Cables drop down the right side of a moving welding head, 85 to 105 mm out from its side wall. They need a shield at the front, and at the outside for at least 80 mm back. The same part carries one end of the head's air service unit.

The datum is the vertical edge where the side wall's outer face meets the head's front face; heights count from the lower fixing thread. The wall has two M6 threads, 20 mm behind the front, at 0 and 315 mm. The air unit's bracket bolts on from the front with two M5 screws, 20 mm out from the wall, at 133 and 318 mm. The unit weighs about 4.3 kg, and a second bracket elsewhere takes about a third. The shield should reach down to -160 mm and stay below 383 mm, where a cable trough begins. Spatter and cooling water may reach it.

Three flat faces do the whole job, so this is one sheet with three walls and two bends. A lip 32 mm deep lies against the side wall and takes the two M6 screws. The front wall is 138 mm wide, which leaves room outside the cables. The outer wall runs 100 mm back. The rear stays open, so cables can be laid in and the screws reached.

I use 2 mm stainless steel 304, because water and spatter would soon spoil paint here. The air unit puts only about 28 N on the front wall, and its holes are 20 mm from the lip's bend, where the sheet is stiffest. They are 6 mm, for M5 screws with nuts behind.

The guard is 544 mm high, from -168 to 376 mm, so it stays 7 mm below the trough. The outer edges have a 0.4 mm chamfer, since cables and hands meet them.

CAD program (OpenSCAD, mm):

```openscad
// Right guard.

$fn = 96;

EDGE_BREAK = 0.4;  // on the cut edges that a hand meets
HEAD_W = 1160;
GUARD_T = 2;
GUARD_Z = [1092, 1636];
GUARD_DEPTH = 100;
RIGHT_GUARD_W = 138;
GUARD_SCREW_Y = 20;
GUARD_SCREW_Z = [1260, 1575];
GUARD_LIP = 32;
AIR_UNIT_X = 600;
AIR_UNIT_Z = 1478;
AIR_UNIT_HOLES = [-85, 100];  // heights from the air unit's centre

length = GUARD_Z[1] - GUARD_Z[0];
bend_r = GUARD_T;             // inside radius
bend_end = bend_r + GUARD_T;  // from the outer corner to the flat sheet
eps = 0.01;

// Cross-section of the sheet, thickness along x and guard length along y.
module section() {
    e = EDGE_BREAK;
    polygon([
        [e, 0], [GUARD_T - e, 0], [GUARD_T, e], [GUARD_T, length - e],
        [GUARD_T - e, length], [e, length], [0, length - e], [0, e]
    ]);
}

// Flat sheet along y, with its free end at y = depth.
module flange(depth) {
    e = EDGE_BREAK;
    hull() {
        translate([e, 0, 0])
            cube([GUARD_T - 2 * e, depth - e, length]);
        translate([0, 0, e])
            cube([GUARD_T, depth - e, length - 2 * e]);
        translate([e, 0, e])
            cube([GUARD_T - 2 * e, depth, length - 2 * e]);
    }
}

// Square bend about the z axis, from the given angle.
module bend(start) {
    rotate([0, 0, start])
        rotate_extrude(angle = 90)
            translate([bend_r, 0])
                section();
}

// A guard for hoses and cables; its origin is on the datum edge at the
// guard's lower end, 168 below the lower fixing thread.
module guard() {
    difference() {
        union() {
            translate([0, bend_end - eps, 0])
                flange(GUARD_LIP - bend_end + eps);
            translate([bend_end, bend_end, 0])
                bend(180);
            translate([bend_end - eps, 0, 0])
                rotate([90, 0, 90])
                    linear_extrude(RIGHT_GUARD_W - 2 * bend_end + 2 * eps)
                        section();
            translate([RIGHT_GUARD_W - bend_end, bend_end, 0])
                bend(270);
            translate([RIGHT_GUARD_W - GUARD_T, bend_end - eps, 0])
                flange(GUARD_DEPTH - bend_end + eps);
        }
        for (z = GUARD_SCREW_Z)
            translate([-eps, GUARD_SCREW_Y, z - GUARD_Z[0]])
                rotate([0, 90, 0])
                    cylinder(d = 7, h = GUARD_T + 2 * eps);
    }
}

difference() {
    guard();
    for (z = AIR_UNIT_HOLES)
        translate([AIR_UNIT_X - HEAD_W / 2, -eps, AIR_UNIT_Z - GUARD_Z[0] + z])
            rotate([-90, 0, 0])
                cylinder(d = 6, h = GUARD_T + 2 * eps);
}
```
